The cable harness of a robot arm twists as the arm turns on its foot. It has to be gripped low in the base, so that the twist is spread over a long free length.

Two cast posts hang from the base's roof. Their faces look down and are our z = 0; their M5 threads are at x = 34 and x = 60, both at y = 0. The harness runs along y, at x = 0 and z = −95. A P-clip grips it. The clip's flat foot, 12 wide, lies upright at x = 12.3, and its M5 screw comes in from the harness side at z = −76.5.

Allow for a fitter tugging the harness with 50 N in any direction. The inside of the base is dry. 200 a year.

The posts are above and to one side of the harness, so an angle does the job: a flat top under both posts and a leg that hangs down to the clip. The leg's face is at x = 12.3, and it ends at z = −100, 5 mm below the harness's middle.

It is 5 mm thick, which gives the clip's M5 screw six turns of thread in the sheet itself, without a nut that nobody could hold. The strap is 24 wide. A 50 N tug across the leg acts 92.5 mm below the middle of the top. The weakest section there, at the first screw hole, has 18.5 × 5² / 6 = 77 mm³: 60 MPa, far below the yield of S235.

It is cut by laser, bent once with a 5 mm inside radius, tapped, tumbled so that its edges do not cut the leads, and zinc plated.

CAD program (build123d, mm):

```python
"""Harness strap. An angle that hangs from two posts; its leg carries the clip.

Here z = 0 is the underside of the flat top; the posts' faces, the brief's z = 0, lie at z = 5.
"""

import math
from collections import namedtuple
from build123d import *

LEAD_IN = 0.5
G_EIGHTH = 9.728  # G1/8
PITCH = {3: 0.5, 4: 0.7, 5: 0.8, 6: 1, 8: 1.25, G_EIGHTH: 0.907, 10: 1.5, 12: 1.5, 32: 1.5}  # M12 and M32 are those of cable glands
TAP_DRILL = {3: 2.5, 4: 3.3, 5: 4.2, 6: 5, 8: 6.8, 10: 8.5, 12: 10.5, 32: 30.5}
CLEAR = {3: 3.4, 4: 4.5, 5: 5.5, 6: 6.6, 8: 9, 10: 11}
DRILL_POINT = 140
Clip = namedtuple("Clip", "d screw run arc")
HARNESS_CLIP = Clip(20, 18.5, 8, 299)
CLIP_BAND = 0.8
CLIP_LINER = 1.5
BASE_CLIP_YZ = (72, 45)
STRAP_POSTS = [(x, BASE_CLIP_YZ[0]) for x in (34, 60)]
STRAP_THICK, STRAP_WIDTH, STRAP_BACK, STRAP_DROP = 5, 24, 70, 95


def level(z, x=0, y=0, up=1):
    """A plane that looks up, or down."""
    return Plane((x, y, z), x_dir=(1, 0, 0), z_dir=(0, 0, up))


def side(y, x=0, z=0, out=-1):
    """A plane that looks toward -y, with its own y upward, or toward +y."""
    return Plane((x, y, z), x_dir=(1, 0, 0), z_dir=(0, out, 0))


def outline(points):
    """A polygon; a third number rounds that corner, or chamfers it if it is negative."""
    with BuildSketch() as shape:
        Polygon(*[p[:2] for p in points], align=None)
        for x, y, size in (p for p in points if len(p) == 3):
            corner = shape.vertices().sort_by_distance((x, y, 0))[0]
            fillet(corner, size) if size > 0 else chamfer(corner, -size)
    return shape.sketch


def turn(profile, plane=Plane.XY, mode=Mode.ADD, arc=360):
    """Revolves a profile of (radius, height) about the normal of a plane."""
    section = Plane(plane.origin, x_dir=plane.x_dir, z_dir=-plane.y_dir)
    return revolve(section * outline(profile), Axis(plane.origin, plane.z_dir), arc, mode=mode)


def raise_from(plane, sketch, amount, taper=0, both=False, mode=Mode.ADD):
    return extrude(plane * sketch, amount, dir=plane.z_dir, taper=taper, both=both, mode=mode)


Holes = namedtuple("Holes", "kind plane points d depth through")


def plain(plane, points, d, depth):
    return Holes("drilled", plane, points, d, depth, True)


def clearance(plane, points, m, depth):
    return plain(plane, points, CLEAR[m], depth)


def tapped(plane, points, m, depth, through=False):
    return Holes("tapped", plane, points, m, depth, through)


def core_drill(holes):
    """Diameter and full depth of the drill that goes before a tap or reamer."""
    if holes.kind == "tapped":
        return TAP_DRILL[holes.d], holes.depth + 3 * PITCH[holes.d]
    return round(holes.d - 0.2, 1), holes.depth + 1.5


def drill(*patterns):
    """Cuts patterns of holes into the part that is being built."""
    for holes in patterns:
        r = holes.d / 2
        profile = [(0, 0), (r + LEAD_IN, 0), (r, -LEAD_IN)] if holes.kind == "bored" else [(0, 0), (r, 0)]
        profile.append((r, -holes.depth))
        if holes.kind in ("tapped", "reamed") and not holes.through:
            d, depth = core_drill(holes)
            profile += [(d / 2, -holes.depth), (d / 2, -depth), (0, -depth - d / 2 / math.tan(math.radians(DRILL_POINT / 2)))]
        else:
            profile.append((0, -holes.depth))
        with BuildPart(mode=Mode.PRIVATE) as tool:
            turn(profile)
        add([holes.plane * Pos(*point) * tool.part for point in holes.points], mode=Mode.SUBTRACT)


def clip_axis(clip):
    """The height of the leads over the face that a P-clip stands on."""
    return clip.d / 2 + CLIP_LINER + CLIP_BAND


STRAP_LEG = Plane((clip_axis(HARNESS_CLIP), 0, -STRAP_DROP + STRAP_THICK), x_dir=(0, 0, 1), z_dir=(-1, 0, 0))
STRAP_POINTS, STRAP_HOLES = [(x, 0) for x, _ in STRAP_POSTS], {"clip": tapped(STRAP_LEG, [(HARNESS_CLIP.screw, 0)], 5, STRAP_THICK, True)}

leg, t = clip_axis(HARNESS_CLIP), STRAP_THICK
section = [(STRAP_BACK, 0), (STRAP_BACK, t), (leg, t, 2 * t), (leg, -STRAP_DROP), (leg + t, -STRAP_DROP), (leg + t, 0, t)]
with BuildPart() as strap:
    raise_from(side(0), outline(section), STRAP_WIDTH / 2, both=True)
    drill(clearance(level(t), STRAP_POINTS, 5, t), *STRAP_HOLES.values())

result = strap.part
```
